One side of a robot's nodding head is joined to its 8 mm shaft by this hub; 200 a year. Distances run along the shaft from the neck's middle. A spring washer 14 mm across presses on the hub's inner face, at 20.2 mm, with 25 N. The head's bracket lies on its outer face, at 33 mm, and needs two M4 threads 17 mm apart, on a line through the axis. A 3 mm cross pin goes through shaft and hub at 26 mm. With the head at rest the pin lies level, front to back, and the line of threads leans 12 degrees back from upright. The hub turns in a 26 mm hole in the neck's cover and passes on up to 1.3 N m. Indoors.

The neighbours fix the length at 12.8 mm. Inside that I need two threads, a cross pin and a bore, so their arrangement decides the diameter.

At 24 mm, the hub clears the cover's hole by 1 mm all round. Each M4 hole, 8.5 mm from the axis, then keeps 2.5 mm of metal toward the bore and 1.5 mm outside. The threads go 10 mm deep and so overlap the pin along the shaft. They miss it because their line stands nearly square to it, 12 degrees off, as the head's lean asks.

The torque puts about 76 N on each screw and 160 N on each side of the pin, which 6061-T6 takes easily. I turn the hub, so that faces and bore are square. The bore is 8.02 mm to slide on by hand. A 0.5 mm chamfer breaks the outer edge.

The model, in CadQuery:

```python
"""Tilt hub. z = 0 is its inner face, 20.2 mm from the neck's middle, and z runs outward; with the head at rest, x points to the back and y down."""

import math
import cadquery as cq

TILT_BEARING = (8, 16, 5)
YOKE_BLOCK = (-18, -13, 16)
TILT_FLANGE = (18, 1.1)
TILT_HUB = 24
TILT_NOSE = (10.4, 0.5)
TILT_CROSS_PIN = 3
TILT_CROSS_X = 26
EAR_X = 33
EAR_SCREW_Y = 8.5
EAR_TAP = 10
WAVE_HIGH = 0.6
TILT_BEARING_X = YOKE_BLOCK[0] - TILT_FLANGE[1]
TILT_HUB_X = TILT_BEARING_X - TILT_NOSE[1] - WAVE_HIGH
TILT_HUB_L = EAR_X + TILT_HUB_X
HEAD_LEAN = 12
SIDES = (-1, 1)


def polar(r, angle):
    return r * math.cos(math.radians(angle)), r * math.sin(math.radians(angle))


def hub_screws(lean):
    """Two holes on a line through the axis, which leans so many degrees from y toward x."""
    return [polar(s * EAR_SCREW_Y, 90 - lean) for s in SIDES]


cross_pin = (
    cq.Workplane("YZ", origin=(0, 0, TILT_CROSS_X + TILT_HUB_X))
    .circle(TILT_CROSS_PIN / 2)
    .extrude(TILT_HUB, both=True)
)

# From the face that the wave washer lies on.
hub = (
    cq.Workplane("XY")
    .circle(TILT_HUB / 2)
    .extrude(TILT_HUB_L)
    .faces(">Z")
    .edges()
    .chamfer(0.5)
    .faces(">Z")
    .workplane(origin=(0, 0, TILT_HUB_L))
    .hole(TILT_BEARING[0] + 0.02)
    .faces(">Z")
    .workplane(origin=(0, 0, TILT_HUB_L))
    .pushPoints(hub_screws(-HEAD_LEAN))
    .hole(4, EAR_TAP)
    .cut(cross_pin)
)

result = hub
```
